- What it does: it is the first thing that touches furniture when a round robot vacuum drives into it, and must not mark paint or wood.
- Datum: the robot's upright centre axis and the floor; the nose points toward −y.
- It sits on the robot's hard plastic bumper, in a step that runs round the front half. The step's wall has a radius of 173.3 mm. Its shoulder is at 33 mm height, and it is open downward to the bumper's lower edge at 25 mm.
- Above the shoulder the bumper's skin has a radius of 174.2 mm. None of the robot's other shells is wider.
- The step ends at y = −4.8 mm on both sides.
- Knocks: a 3.8 kg robot at 0.3 m/s, many times a day, at any point of the front half.
- Dust, damp floors, household cleaners.
- We need 60,000 a year.

Furniture should meet something soft, and the strip has to stay on through thousands of knocks and rubs. TPU is soft and resists abrasion, and it can be moulded as a finished half ring, so it lies in the step without wanting to straighten. It is bonded to the bumper.

The strip is 6.5 mm high, from 26.5 to 33 mm above the floor, and reaches a radius of 175 mm. That is 0.8 mm beyond the skin, enough to touch first. It is 1.65 mm thick. Its top rests against the step's shoulder, which places it in height.

A 0.5 mm chamfer brings the upper edge down to 0.2 mm proud of the skin, so that little stands out there to catch. The outer face leans by 0.1 mm so that it leaves the mould. The ends stop at y = −5.4 mm, about half a millimetre short of the step's ends, and their upper corners have a 3 mm radius, which leaves no sharp tip there to peel. Their lower corners are square and stand about 0.8 mm proud of the skin, so peeling would start at these: the adhesive must reach right into them.

CAD program (CadQuery, mm):

```python
"""Bumper strip."""

import cadquery as cq

ROBOT_R = 175
SKIN_R = 174.2
STRIP_Z = (26.5, 33)

r, (z0, z1), end = SKIN_R - 0.85, STRIP_Z, -5.4

ring = (
    cq.Workplane("XZ")
    .polyline([(r, z0), (ROBOT_R, z0), (ROBOT_R - 0.1, z1 - 0.5), (ROBOT_R - 0.6, z1), (r, z1)])
    .close()
    .revolve(360, (0, 0, 0), (0, 1, 0))
)

# sketched as (y, z), depth along x
front = (
    cq.Workplane("YZ", origin=(-190, 0, 0))
    .polyline([(-190, z0 - 1), (end, z0 - 1), (end - 0.1, z1 + 0.1), (-190, z1 + 0.1)])
    .close()
    .extrude(380)
    .edges("|X")
    .edges(">Z")
    .edges(">Y")
    .fillet(3)
)

result = ring.intersect(front)
```
